Hold a nine-pin D-sub plug upright on the floor inside a motor's rear end, so that it faces the harness opening.

Datum: the floor, and the plane of the plug flange's front. The flange is 30.8 x 12.5 mm, fitted from behind, with two M3 jack posts 25 mm apart. The shell that passes forward needs an opening of 19.4 x 11.2 mm. The cable's hood is 16 mm high and comes in from the front, parallel to the floor. In the floor are two M4 threads, 14 mm apart, 11 mm in front of the flange plane; their screw heads are 2.2 mm high.

Plugging in pushes with up to 50 N. Free height above the floor is 30 mm. The place is dry and reaches 100 °C. One per motor, 1,500 a year.

An angle with one bend is enough: 1.5 mm S355 sheet, laser-cut flat with all its holes, bent, and zinc plated.

The foot runs 17 mm forward, under the hood, because the threads lie there. The plug's middle stands 13 mm above the floor. The hood's lower edge is then at 5 mm and clears the screw heads, which end at 1.5 + 2.2 = 3.7 mm.

The upright is 32 mm wide and 22 mm high, with R4 top corners. It covers the plug's flange and leaves 6.3 mm of sheet on each side of the opening. With 50 N on the plug, the bending stress beside the opening's lower edge is 50 x 5.6 / 4.7 mm³ = 60 MPa, which the steel takes easily. The jack posts have 3.1 mm holes and the M4 screws 4.5 mm ones, for some play when the plug is lined up.

CAD program (FreeCAD, mm):

```python
"""Plug bracket. An angle on the floor (z = 0) that holds the resolver plug toward the port"""

import math
import FreeCAD as App
import Part
from FreeCAD import Vector

CLEAR = {3: 3.4, 4: 4.5, 5: 5.5, 6: 6.6, 8: 9}
DSUB_H = 13
DSUB_HOLES, DSUB_HOLE, DSUB_CUTOUT = 25, 3.1, (11.2, 19.4, 2)  # DE-9, IEC 60807
BRACKET_T, BRACKET_W, BRACKET_H, BRACKET_CORNER, BRACKET_FOOT, BRACKET_SCREWS, BRACKET_SCREW_X = 1.5, 32, 22, 4, 17, 14, 11

BRACKET_HOLES = [(BRACKET_SCREW_X, side * BRACKET_SCREWS / 2) for side in (-1, 1)]


def point(x, z):
    """Point of the angle's profile, on the side at -y."""
    return Vector(x, -BRACKET_W / 2, z)


# both arcs of the bend share one centre
bend = 2 * BRACKET_T
outer_mid = bend - bend * math.sqrt(0.5)
inner_mid = bend - BRACKET_T * math.sqrt(0.5)
angle = Part.Wire([
    Part.LineSegment(point(bend, 0), point(BRACKET_FOOT, 0)).toShape(),
    Part.LineSegment(point(BRACKET_FOOT, 0), point(BRACKET_FOOT, BRACKET_T)).toShape(),
    Part.LineSegment(point(BRACKET_FOOT, BRACKET_T), point(bend, BRACKET_T)).toShape(),
    Part.Arc(point(bend, BRACKET_T), point(inner_mid, inner_mid), point(BRACKET_T, bend)).toShape(),
    Part.LineSegment(point(BRACKET_T, bend), point(BRACKET_T, BRACKET_H)).toShape(),
    Part.LineSegment(point(BRACKET_T, BRACKET_H), point(0, BRACKET_H)).toShape(),
    Part.LineSegment(point(0, BRACKET_H), point(0, bend)).toShape(),
    Part.Arc(point(0, bend), point(outer_mid, outer_mid), point(bend, 0)).toShape(),
])
bracket = Part.Face(angle).extrude(Vector(0, BRACKET_W, 0))

corners = [e for e in bracket.Edges
           if abs(e.CenterOfMass.z - BRACKET_H) < 1e-4 and abs(e.Length - BRACKET_T) < 1e-4]
bracket = bracket.makeFillet(BRACKET_CORNER, corners)

cutout_h, cutout_w, cutout_r = DSUB_CUTOUT
cutout = Part.makeBox(BRACKET_T, cutout_w, cutout_h, Vector(0, -cutout_w / 2, DSUB_H - cutout_h / 2))
cutout = cutout.makeFillet(cutout_r, [e for e in cutout.Edges if abs(e.Length - BRACKET_T) < 1e-4])

cuts = [cutout]
for side in (-1, 1):
    cuts.append(Part.makeCylinder(DSUB_HOLE / 2, BRACKET_T, Vector(0, side * DSUB_HOLES / 2, DSUB_H), Vector(1, 0, 0)))
for x, y in BRACKET_HOLES:
    cuts.append(Part.makeCylinder(CLEAR[4] / 2, BRACKET_T, Vector(x, y, 0)))

result = bracket.cut(cuts)
Part.show(result)
```
